When a cart's tilting table comes down level, its steel underside lands on two posts. Each post is an upright rectangular tube, 40 × 80 mm outside with a 5 mm wall, and this part is the top on which the table rests, 590 mm above the floor. The post will be sawn to whatever length suits the part. Each takes up to 9 kN: the loaded table's weight and what the cylinders still pull. The table lands about 40 times a shift, slowly, in a dusty hall. Forty are needed a year.

The open end of the tube would meet the table on 5 mm edges, about 1,100 mm² in all. A solid cap the size of the post gives 3,200 mm², so the pressure falls to 2.8 MPa, and it keeps dust out of the tube.

I saw it from flat S235 bar: 40 × 80 mm, 15 mm thick, with no holes. Spanning the 30 mm between the tube's long walls, it bends at 9,000 × 30 / 8 = 34 N m, or 11 MPa. Strength alone would allow a thinner plate; 15 mm leaves plenty for wear and for a full weld round the edge. Flush sides mean there is nothing to align but the post itself.

CAD program (build123d, mm):

```python
"""Pad plate."""

from build123d import *

POST_W = 80
POST_D = 40
PAD_PLATE_T = 15  # caps the posts; the level deck lies on it
CUT = Mode.SUBTRACT


def holes(d, points):
    """Round holes in the open sketch."""
    with Locations(*points):
        Circle(d / 2, mode=CUT)


def flat(length, width, thickness, *drillings, corner=0):
    """A rectangular plate; each drilling is a diameter and its centres."""
    with BuildPart() as plate:
        with BuildSketch():
            RectangleRounded(length, width, corner) if corner else Rectangle(length, width)
            for d, points in drillings:
                holes(d, points)
        extrude(amount=thickness)
    return plate.part


result = flat(POST_D, POST_W, PAD_PLATE_T)
```
